- Closes the outer end of a survey aircraft's left wing and rounds it off for the airflow.
- Datum: the trailing edge for x, the wing root for span.
- The skins end at 1,204 mm. They are 0.9 mm thick, with an inside chord of 216 mm there, which grows at the nose by 0.11 mm for each mm toward the root. Inner heights in per cent of chord, upper and lower: 2.25 and 1.5 at 1.25 from the nose, 5.6 and 2.6 at 7, 7.9 and 2.8 at 15, 9.5 and 2.4 at 30, 5.8 and 1.0 at 70.
- Spars, stringers and nose lining all stop by 1,198 mm.
- An aileron fills the last 48.5 mm of chord out to 1,214 mm. It hinges 50 mm ahead of the trailing edge and 4 mm above it, and moves 20 degrees up and 15 down; nothing may touch it.
- Loads are light: air at up to 29 m/s, and hands during rigging.
- One for each aircraft, 100 a year.

What matters here is a clean end and a joint that finds its own place. I make a cap with a spigot behind it. The spigot enters the skins by 6 mm, up to where the wing's inner parts stop, with 0.15 mm all round for glue at the skins' end. The spigot doesn't follow the wing's taper, so at the nose the gap opens to 0.8 mm at its inner end, and glue must fill that. It locates both skins and closes the section.

Outside, the cap starts flush with the 0.9 mm skins and rounds off over nearly 12 mm of span. Its thickness shrinks to about a quarter while the chord loses some 10 mm, so the end is blunt but has no sharp rim to chip. At the rear it stops 51.5 mm ahead of the trailing edge and leaves the aileron 3 mm at rest. At 20 degrees up the aileron's upper front corner, 6.3 mm above the hinge and 1.5 mm behind it, swings to 0.8 mm ahead of the hinge. That leaves 0.7 mm: it clears, but no glue may stand out on this face.

A solid cap would carry needless weight at the worst place for roll. Two rounded pockets, each 50 mm long and 12 or 13 mm high, go 10 mm deep from the inner face. They are open, so the powder falls out after sintering. PA12 takes knocks well, and paint matches it to the wing.

CAD program (build123d, mm):

```python
"""Left wing tip."""

import math
from itertools import accumulate
from build123d import *

CUT = Mode.SUBTRACT
BOND = 0.15
DRAFT = 3
TIP_CHORD = 216
WING_L = 1204
TIP_L = 12
SKIN = 0.9
TOP_SLOPE, FLAT_SLOPE = 11, 2
UPPER = ((0, 0), (0.004, 0.012), (0.0125, 0.0225), (0.03, 0.036), (0.07, 0.056), (0.15, 0.079), (0.3, 0.095), (0.42, 0.093), (0.56, 0.081),
         (0.7, 0.3 * math.tan(math.radians(TOP_SLOPE))))
LOWER = ((0, 0), (0.004, 0.009), (0.0125, 0.015), (0.03, 0.021), (0.07, 0.026), (0.14, 0.028), (0.25, 0.75 * math.tan(math.radians(FLAT_SLOPE))))
TIP_SPIGOT = 6
AILERON_CHORD = 50
HINGE_GAP = 3
CUT_OUT = AILERON_CHORD + HINGE_GAP / 2


def sin(angle):
    return math.sin(math.radians(angle))


def cos(angle):
    return math.cos(math.radians(angle))


def tan(angle):
    return math.tan(math.radians(angle))


HINGE_Z = AILERON_CHORD * (tan(TOP_SLOPE) - tan(FLAT_SLOPE)) / 2


def flank(points, chord, wall, up, cut=0):
    """One side of an aerofoil, wall outside its points, from the nose to cut ahead of the trailing edge at the origin."""
    base = [Vector((x - 1) * chord, up * z * chord) for x, z in points]
    nose, tail = Vector(tan(DRAFT), up).normalized(), (-base[-1]).normalized()
    ways = [Vector(0, up), *(((b - a).normalized() + (c - b).normalized()).normalized() for a, b, c in zip(base, base[1:], base[2:])), tail]
    moved = [p + Vector(-w.Y, w.X) * (up * wall) for p, w in zip(base, ways)]
    run = [0, *accumulate(math.dist(a, b) for a, b in zip(points, points[1:]))]
    end = Vector(-cut, up * (cut * abs(tail.Y) + wall) / tail.X)
    return [Edge.make_spline(moved, [nose * chord, tail * chord], parameters=run, scale=False), Edge.make_line(moved[-1], end)]


def foil(upper, lower, chord, wall, cut):
    top, bottom = flank(upper, chord, wall, 1, cut), flank(lower, chord, wall, -1, cut)
    return Wire([*top, Edge.make_line(top[1].end_point(), bottom[1].end_point()), *bottom[::-1]])


def thinned(points, by):
    return [(x, z * by) for x, z in points]


def station(s):
    """The plane of a rib: x aft, y up."""
    return Plane.XZ.offset(-s)


SPAR_END = WING_L - TIP_SPIGOT


def make_right_wing_tip():
    sections = []
    for turn in (0, 20, 40, 60, 78):
        full, c = cos(turn), TIP_CHORD - TIP_L * (1 - cos(turn))
        lift = Pos(0, HINGE_Z * (1 - full))
        sections.append(station(WING_L + max(TIP_L * sin(turn), BOND)) * (lift * foil(thinned(UPPER, full), thinned(LOWER, full), c, SKIN, CUT_OUT)))
    with BuildPart() as tip:
        add(Solid.make_loft(sections))
        extrude(station(WING_L + BOND) * Face(foil(UPPER, LOWER, TIP_CHORD, -BOND, CUT_OUT)), amount=TIP_SPIGOT + BOND, dir=(0, -1, 0))
        with BuildSketch(station(SPAR_END)):
            for x, z, length, height in ((-170, 6, 50, 13), (-105, 6, 50, 12)):
                with Locations((x, z)):
                    SlotOverall(length, height)
        extrude(amount=-TIP_SPIGOT - 4, mode=CUT)
    return tip.part


piece = make_right_wing_tip()

with BuildPart() as other:
    add(piece.mirror(Plane.XZ))

result = other.part
```
